Please design the trough that an energy chain lies and rolls in. The chain is 128 mm wide and 54 mm high, and with its cables weighs about 4 kg a metre. It runs on its side plates; between them, over a width of 100 mm, its underside stays 3.5 mm above the floor. The trough is made of like lengths that follow each other every 1130 mm, butted end to end, and their walls must line up by eye. Take y from a length's near end and x from its middle. The supports have M6 threads at x = ±38 and y = 85, 543, 643 and 1115. On the first length, the pair at 85 also holds the chain's fixed end. The beam's wall is 117 mm from the middle on one side; the other side is open. It's a dry indoor hall. Yearly number: 360.

A plain channel guides the chain, and at 360 a year it is laser cut and folded twice from 2 mm DC01 sheet. It is 140 mm wide outside and 136 inside, which leaves the chain 4 mm on each side. The walls are 50 mm high and stand 48 mm above the floor, so they hold the chain over most of its 54 mm and stiffen the sheet between supports.

Each length is 1129.5 mm, leaving a 0.5 mm gap at every joint so that length errors don't add up. The eight holes are 7 mm for M6 screws. That gives half a millimetre each way to line up the walls before tightening. Where the chain runs over them, the screws must have button heads (ISO 7380): these are 3.3 mm high and clear the chain by 0.2 mm, while a cap head of 6 mm would lift it. All lengths have the same holes, so any of them can go first and take the chain's end. The folds have a 2 mm inside radius.

CAD program (FreeCAD, mm):

```python
"""Chain tray."""

import FreeCAD as App
import Part
from FreeCAD import Vector

TRAY_Y, TRAY_L, TRAY_W, TRAY_H, SHEET_T, BEND_R = 25, 3875, 140, 50, 2, 2
TRAY_PITCH, TRAY_GAP = 1130, 0.5  # like lengths, cut across a stock sheet and butted on the brackets
*TRAY_YS, TRAY_END_Y = range(TRAY_Y, TRAY_Y + TRAY_L, TRAY_PITCH)
NEAR_BRACKET_YS = (618, 1190)
LAST_BRACKET_Y = 3630
BRACKET_YS = [*(start - TRAY_Y + y for start in TRAY_YS for y in NEAR_BRACKET_YS), LAST_BRACKET_Y]
CHAIN_SCREW_XS, TRAY_SCREW_YS, TRAY_HOLE_D = (-38, 38), (-50, 50), 7
FIXED_SCREW_Y = 110
TRAY_SCREWS = [(x, y) for x in CHAIN_SCREW_XS for y in TRAY_SCREW_YS]
TRAY_FIXINGS = [(x, bracket + y) for bracket in BRACKET_YS for x, y in TRAY_SCREWS]
TRAY_HOLES = [*((x, FIXED_SCREW_Y) for x in CHAIN_SCREW_XS), *TRAY_FIXINGS]
start = TRAY_Y
end = TRAY_Y + TRAY_PITCH - TRAY_GAP


def rounded_box(width, bottom, radius):
    """A box along the tray, with its two long bottom edges rounded."""
    box = Part.makeBox(width, end - start, TRAY_H, Vector(-width / 2, 0, bottom))
    edges = [
        e for e in box.Edges
        if abs(e.CenterOfMass.z - bottom) < 0.01 and abs(abs(e.CenterOfMass.x) - width / 2) < 0.01
    ]
    return box.makeFillet(radius, edges)


outside = rounded_box(TRAY_W, 0, BEND_R + SHEET_T)
inside = rounded_box(TRAY_W - 2 * SHEET_T, SHEET_T, BEND_R)
holes = [
    Part.makeCylinder(TRAY_HOLE_D / 2, 3 * SHEET_T, Vector(x, y - start, -SHEET_T))
    for x, y in TRAY_HOLES if start < y < end
]
tray = outside.cut(inside).cut(holes)

result = tray
Part.show(result)
```
